- Link between ankle and foot joint of a robot's right leg. Datum: ankle axis, middle plane; x toward the foot, y forward, mm.
- 3 mm pins: ankle x 0, foot joint x 80, both through inner links 17.2 wide; rear bar x −30, its cheeks 27.8 apart outside.
- Ankle pulley, 54 across, 10.4 wide, stepped down to a drum 32 across from 2 mm outside the middle plane: its slack 1 mm cords must stay in their grooves.
- Foot digit stops against the link's edges, 20 degrees forward and 45 back.
- Trunk-side face: cord adjuster on 2.2 mm tapping screws at (24.5, ±3.3), 5 mm eyelet at x 29.
- Inside that face: strain frame, 25 × 16.5 × 3.5, M2 threads at (44, ±4.5) and (63, 4.5). It must not be strained by its mounting. A cord weaves through posts that stand 3.5 mm up from it, and must stay there when slack.
- Outer face: encoders on 2.2 mm tapping screws at (−10, ±4) and (70, ±4); a cable tie, 2.5 wide, round the cheek at x 45.
- Load: 380 N along the link, 2.5 Nm bending at the ankle.
- Two a year.

Everything runs through the middle, so the link is two cheeks, 19 mm apart, 4 mm thick and 14 mm wide. Bending governs. At the ankle's bush holes 2.5 Nm gives about 10 MPa, and the 380 N add 5. I print it on edge in ABS, so that this stress runs along the layers, and ream the pivots in line.

Bushes at ankle and foot joint have their flanges inside the fork. At the rear bar they are sunk 0.5 mm into the outer faces, because the bar passes 0.4 mm away.

A bridge across the crank and a post on two strips stand 0.5 mm over the pulley's rim. That is half a cord, so a slack one can't climb out. The ribs and posts between the cheeks also tie them together.

The strain frame is clamped by two screws at one end only. The third sits in a slot and merely steadies it, so a bending cheek doesn't read as cord force.

The model, in CadQuery:

```python
"""Foot segment right."""

import math
import cadquery as cq

FOOT = 80
CRANK = 30  # offset of the sprung bar from the shank
BUSH_D = 4.5
BUSH_L = 5
BUSH_FLANGE_D = 7.5
BUSH_FLANGE = 0.75
BUSH_SUNK = 0.5  # flanges under the sprung bar
FORK_IN, FORK_OUT = 9.5, 13.5  # cheeks of the outer link
CHEEK = FORK_OUT - FORK_IN
LEAD_IN = 0.3
CORD_D = 1
CLEAR = {2: 2.4, 2.5: 2.7, 3: 3.4, 4: 4.5, 5: 5.5}
TAPPING_PILOT = 1.7
THIGH_WEB = 3
ANKLE_PULLEY_D = 54
ANKLE_STEP_D = 32
ANKLE_DISC = 2
KEEPER_GAP = CORD_D / 2  # over a rim, too narrow for a slack cord
FOOT_W, FOOT_POST, FOOT_POST_D = 14, (69, 1.5), 5
KEEPER_ANGLE, KEEPER_STRIP, KEEPER_STRIP_T = 16, (26, 40.5, 11), 2  # a post on two strips shuts the grooves in the pulley's rim, on the side toward the foot joint
KEEPER_BRIDGE = (-FOOT_W / 2, -2.7)  # across the crank, it shuts the grooves of both main tendons
HOUSING_X = 34
HOUSING_SCREWS = [(-9.5, y) for y in (-3.3, 3.3)]
HOUSING_BOSS = 2.8
EYELET_X, EYELET_BOSS_D, EYELET_SEAT = HOUSING_X - 5, 9, 5.05  # a ceramic eyelet turns the release cord from its adjuster into the fork
BUCKLE_X = 53.5
BUCKLE_L = 25
BUCKLE_T = 3.5
BUCKLE_PAD = 0.5
BUCKLE_POST_H = 3.5
BUCKLE_GUARD, BUCKLE_GAP = (-2.5, 0), 0.4  # a rib over the posts keeps the slack cord in its weave, and doesn't touch them
BUCKLE_SCREWS = [(-9.5, y) for y in (-4.5, 4.5)]  # one end only is clamped, so that the cheek's bending and warmth don't strain it
BUCKLE_HOLES = [(way * x, y) for way in (1, -1) for x, y in BUCKLE_SCREWS]  # either end, for either leg
BUCKLE_STEADY, BUCKLE_FLOAT = BUCKLE_HOLES[-1], 1  # the screw at the other end is only snug, and floats in a slot
HOLDER_W = 14
HOLDER_TAIL = 13
PAD_FROM = 7.4
PAD_H = 1.6
HOLDER_SCREWS = [(10, y) for y in (-4, 4)]
FOOT_TIE = 45
HARNESS_TIE_W = 2.5


def polar(r, angle, about=(0, 0)):
    return about[0] + r * math.cos(math.radians(angle)), about[1] + r * math.sin(math.radians(angle))


def block(xs, ys, zs):
    size = [abs(b - a) for a, b in (xs, ys, zs)]
    return cq.Workplane(origin=(min(xs), min(ys), min(zs))).box(*size, centered=False)


def bosses(spots, z, d, length):
    return cq.Workplane(origin=(0, 0, z)).pushPoints(spots).circle(d / 2).extrude(length)


def level(z, way=1):
    """A workplane at height z that faces up, or down if way is -1."""
    return cq.Workplane(cq.Plane(origin=(0, 0, z), xDir=(1, 0, 0), normal=(0, 0, way)))


KEEPER_POST = polar(ANKLE_PULLEY_D / 2 + KEEPER_GAP + FOOT_POST_D / 2, KEEPER_ANGLE)
BUCKLE_TOP = BUCKLE_PAD - FORK_IN + BUCKLE_T + BUCKLE_POST_H

# cheeks with their keeper strips
start, end, high = KEEPER_STRIP
cheek = (
    cq.Workplane(origin=((FOOT - CRANK) / 2, 0, FORK_IN))
    .slot2D(FOOT + CRANK + FOOT_W, FOOT_W)
    .extrude(CHEEK)
)
strip = (
    block((start, end), (0, high), (FORK_IN, FORK_IN + KEEPER_STRIP_T))
    .edges("|Z").edges(">Y").fillet(2)
)
cheek = cheek.union(strip)
foot = cheek.union(cheek.mirror("XY"))

# webs and posts between the cheeks
foot = foot.union(block((-CRANK - 6, -CRANK - 3), (-3, 2), (-FORK_IN, FORK_IN)))
foot = foot.union(bosses([KEEPER_POST, FOOT_POST], -FORK_IN, FOOT_POST_D, 2 * FORK_IN))
for rim, z in ((ANKLE_PULLEY_D, -FORK_IN), (ANKLE_STEP_D, ANKLE_DISC + KEEPER_GAP)):  # the bridge, and its tongue over the small drum
    bridge = block((-CRANK, 0), KEEPER_BRIDGE, (z, FORK_IN))
    foot = foot.union(bridge.cut(bosses([(0, 0)], z, rim + 2 * KEEPER_GAP, FORK_IN - z)))

# buckle's pads, screw holes and guard
for (x, _), rear in ((BUCKLE_SCREWS[0], -FOOT_W / 2), (BUCKLE_STEADY, 1.5)):
    foot = foot.union(
        block((BUCKLE_X + x - 3, BUCKLE_X + x + 3), (rear, FOOT_W / 2), (-FORK_IN, BUCKLE_PAD - FORK_IN))
    )
foot = (
    foot.copyWorkplane(cq.Workplane(origin=(BUCKLE_X, 0, -FORK_OUT)))
    .pushPoints(BUCKLE_SCREWS)
    .circle(CLEAR[2] / 2)
    .pushPoints([BUCKLE_STEADY])
    .slot2D(BUCKLE_FLOAT + CLEAR[2], CLEAR[2])
    .cutBlind(CHEEK + BUCKLE_PAD)
)
foot = foot.union(
    block((BUCKLE_X - BUCKLE_L / 2, BUCKLE_X + BUCKLE_L / 2), BUCKLE_GUARD, (BUCKLE_TOP + BUCKLE_GAP, FORK_IN))
)

# lets the harness's tie through a web, under the outer cheek
tie = HARNESS_TIE_W / 2 + 0.3
foot = foot.cut(block((FOOT_TIE - tie, FOOT_TIE + tie), (-THIGH_WEB, THIGH_WEB), (FORK_IN - 1.5, FORK_IN)))

for way in (1, -1):
    # seats for the sprung bar's bushes, whose flanges are sunk in the outsides
    foot = (
        foot.copyWorkplane(level(way * FORK_OUT, way))
        .pushPoints([(-CRANK, 0)])
        .hole(BUSH_FLANGE_D + 0.3, BUSH_SUNK)
    )
    foot = (
        foot.copyWorkplane(level(way * (FORK_OUT - BUSH_SUNK), way))
        .pushPoints([(-CRANK, 0)])
        .cskHole(BUSH_D, BUSH_D + 2 * LEAD_IN, 90, BUSH_L - BUSH_FLANGE + 0.3)
    )
    # seats in both cheeks of a fork for bushes whose flanges lie inside it
    foot = (
        foot.copyWorkplane(level(way * FORK_IN, -way))
        .pushPoints([(0, 0), (FOOT, 0)])
        .cskHole(BUSH_D, BUSH_D + 2 * LEAD_IN, 90, CHEEK)
    )

# holder seats
for x in (0, FOOT):
    foot = foot.union(
        block((x - HOLDER_TAIL, x - PAD_FROM), (-HOLDER_W / 2, HOLDER_W / 2), (FORK_OUT, FORK_OUT + PAD_H))
    )
foot = (
    foot.copyWorkplane(level(FORK_OUT + PAD_H))
    .pushPoints([(x - along, across) for x in (0, FOOT) for along, across in HOLDER_SCREWS])
    .hole(TAPPING_PILOT, CHEEK + PAD_H)
)

# eyelet and housing screws
housing_spots = [(HOUSING_X + x, y) for x, y in HOUSING_SCREWS]
foot = foot.union(bosses([(EYELET_X, 0)], -FORK_IN, EYELET_BOSS_D, HOUSING_BOSS))
foot = foot.union(bosses(housing_spots, -FORK_IN, FOOT_POST_D, HOUSING_BOSS))
foot = (
    foot.copyWorkplane(level(HOUSING_BOSS - FORK_IN))
    .pushPoints(housing_spots)
    .hole(TAPPING_PILOT, CHEEK + HOUSING_BOSS)
)
foot = (
    foot.copyWorkplane(level(HOUSING_BOSS - FORK_IN))
    .pushPoints([(EYELET_X, 0)])
    .cskHole(EYELET_SEAT, EYELET_SEAT + 2 * LEAD_IN, 90, CHEEK + HOUSING_BOSS)
)

result = foot
```
